A wafer's tape is stretched by pulling its film frame down. Two equal lids on a round carrier, one turned by 180°, hold the frame down against the tape. Design the lid. The datum is the carrier's top face on its axis: x toward the lid's middle, y along the way by which frames enter.

- Carrier: 344 mm diameter. Near y 0 it supports the lid from x 138.75 outward. M4 threads at x 146, y ±74; a jack's M4 screw at x 154, y 0.
- Film frame: bore 250, outside 296, flats 276 mm apart. It presses up against the lid at z 0.
- Inside the frame's bore the tape rises to z 9.
- A gripper passes along y and takes up to 33 mm beside the axis.
- With the carrier down, a track's carriages pass at z 16.
- Load: 275 N upward on each lid.
- Wafers lie open beside it.
- Two per machine, 600 a year.

Each lid is a flat piece of ring that overhangs the film frame. I cut it by laser from 6 mm stainless 304. Frames rub along its underside, and bare stainless has no coating that could flake onto the wafer.

The inner radius is 128 mm. That is 3 mm outside the frame's bore, where the tape turns upward, and still covers 10 mm of the frame at its flats. The outer edge follows the carrier at 172 mm. The lid begins 36 mm from the axis, so two lids leave a way of 72 mm and the gripper keeps at least 3 mm.

The arms beyond the outer screws hang free. Roughly a third of the load, 90 N, lifts each arm about 50 mm past its screw. With 35 mm of width left beside the countersink, that is 90 x 50 / (35 x 6² / 6) = 21 N/mm².

All three screws are countersunk, so nothing stands above 6 mm, and 10 mm stay free under the track's carriages.

CAD program (CadQuery, mm):

```python
"""Frame lid."""

import cadquery as cq

CLEARANCE = {4: 4.5}
CARRIER_D = 344
CARRIER_BORE = 252
GRIPPER_WAY = 72
FRAME_LID_L = 300
FRAME_LID_T = 6
FRAME_LID_SCREWS = [(146, -74), (146, 74)]
JACK_AT = (154, 0)


def make_frame_lid():
    """A jack pulls it down on the film frame, against the stretched tape."""
    size = 4
    block = cq.Workplane("XY", origin=(GRIPPER_WAY / 2, 0, 0)).box(
        CARRIER_D - GRIPPER_WAY / 2, FRAME_LID_L, FRAME_LID_T, centered=(False, True, False)
    )
    return (
        cq.Workplane("XY")
        .circle(CARRIER_D / 2)
        .circle((CARRIER_BORE + 4) / 2)
        .extrude(FRAME_LID_T)
        .intersect(block)
        .faces(">Z")
        .workplane(origin=(0, 0, FRAME_LID_T))
        .pushPoints([*FRAME_LID_SCREWS, JACK_AT])
        .cskHole(CLEARANCE[size], 2 * 1.12 * size, 90)
    )


result = make_frame_lid()
```
